Lower half of a toy truck's spring strut. It joins the axle to a sliding sleeve and carries the foot of the spring.

All distances run along the strut from the centre of the axle's ball, at rest. The ball is 7 mm across on a 4.6 mm neck that points across the strut; its boss comes within 3.2 mm of the centre. The sleeve has a 4.8 mm bore and a 7.6 mm outside. Its mouth is at 20.5 mm and the floor of its bore at 47.1 mm. A grooved steel cross pin (ISO 8740), 2 mm by 8 mm and parallel to the ball's neck, sits at 34.3 mm and runs in slots in the sleeve. It has to stay fixed in this part. The spring is 9.6 mm outside, of 0.6 mm wire, and stands between 9 and 28 mm.

Travel is 10 mm in and 3.5 mm out. The spring gives 0.2 to 3.2 N, but in a bad landing the pin stops the stroke with an estimated 315 N. 120,000 a year, no oil or grease.

The landing sets the sizes, not the spring. With 315 N on the pin, its hole presses on the rod with 35 MPa (315 / (1.97 x 4.6)), and the 4.5 mm neck above the eye sees 20 MPa. PA6 takes that briefly, and it slides dry in a sleeve of another plastic.

The plunger is 4.6 mm thick, which leaves 0.2 mm in the bore. It ends at 36.7 mm, so at full stroke it is still 0.4 mm off the sleeve's floor and the pin does the stopping. The cross hole is 1.97 mm, and the pin's grooves bite into it. A plain pin would not do: its 0.03 mm of nip is lost to moulding tolerance, creep and damp.

At 9 mm a 10.2 mm flange carries the spring, and a low 8 mm spigot centres it. The eye has a shallow seat with lips that snap over the ball.

Since the eye and the cross hole run the same way, the mould parts along the rod's axis and forms both without slides.

The part in CadQuery (millimetres):

```python
"""Shock rod. The strut's orange lower half: eye, spring seat and plunger."""

import math
import cadquery as cq

PIN_D = 2
BALL_R, EYE_R, EYE_HALF = 3.5, 5.4, 2.5
ROD_D = 4.6
SEAT_D = 10.2
SPRING_FROM = 9
SHOCK_PIN_AT = 34.3
SPRING_OD = 9.6
SPRING_WIRE = 0.6


def eye():
    return (
        cq.Workplane("XY")
        .polyline([(-EYE_HALF, 0), (-EYE_HALF, EYE_R - 0.2), (0, EYE_R), (EYE_HALF, EYE_R - 0.2), (EYE_HALF, 0)])
        .close()
        .revolve(360, (0, 0, 0), (1, 0, 0))
        .faces("<X or >X")
        .edges()
        .fillet(0.5)
    )


def ball_seat():
    """A shallow spherical seat, which the ball snaps into through a lead-in cone."""
    r, lip = BALL_R + 0.06, 1.2
    mouth = math.sqrt(r * r - lip * lip)
    return (
        cq.Workplane("XY")
        .moveTo(-EYE_HALF - 0.3, 0)
        .lineTo(-EYE_HALF - 0.3, BALL_R + 0.6)
        .lineTo(-lip, mouth)
        .threePointArc((0, r), (lip, mouth))
        .lineTo(EYE_HALF + 0.3, BALL_R + 0.6)
        .lineTo(EYE_HALF + 0.3, 0)
        .close()
        .revolve(360, (0, 0, 0), (1, 0, 0))
    )


top = SHOCK_PIN_AT + 2.4
spigot = SPRING_OD / 2 - SPRING_WIRE - 0.2
rod = (
    cq.Workplane("XZ")
    .polyline([(0, 4), (2.1, 4), (2.4, SPRING_FROM - 2), (SEAT_D / 2, SPRING_FROM - 1.3), (SEAT_D / 2, SPRING_FROM - 0.02), (spigot, SPRING_FROM),
               (spigot, SPRING_FROM + 0.7), (ROD_D / 2, SPRING_FROM + 0.9), (ROD_D / 2, top - 0.4), (ROD_D / 2 - 0.4, top), (0, top)])
    .close()
    .revolve(360, (0, 0, 0), (0, 1, 0))
)
pin_hole = cq.Workplane("YZ", origin=(0, 0, SHOCK_PIN_AT)).circle((PIN_D - 0.03) / 2).extrude(4, both=True)

result = eye().union(rod).cut(ball_seat()).cut(pin_hole)
```
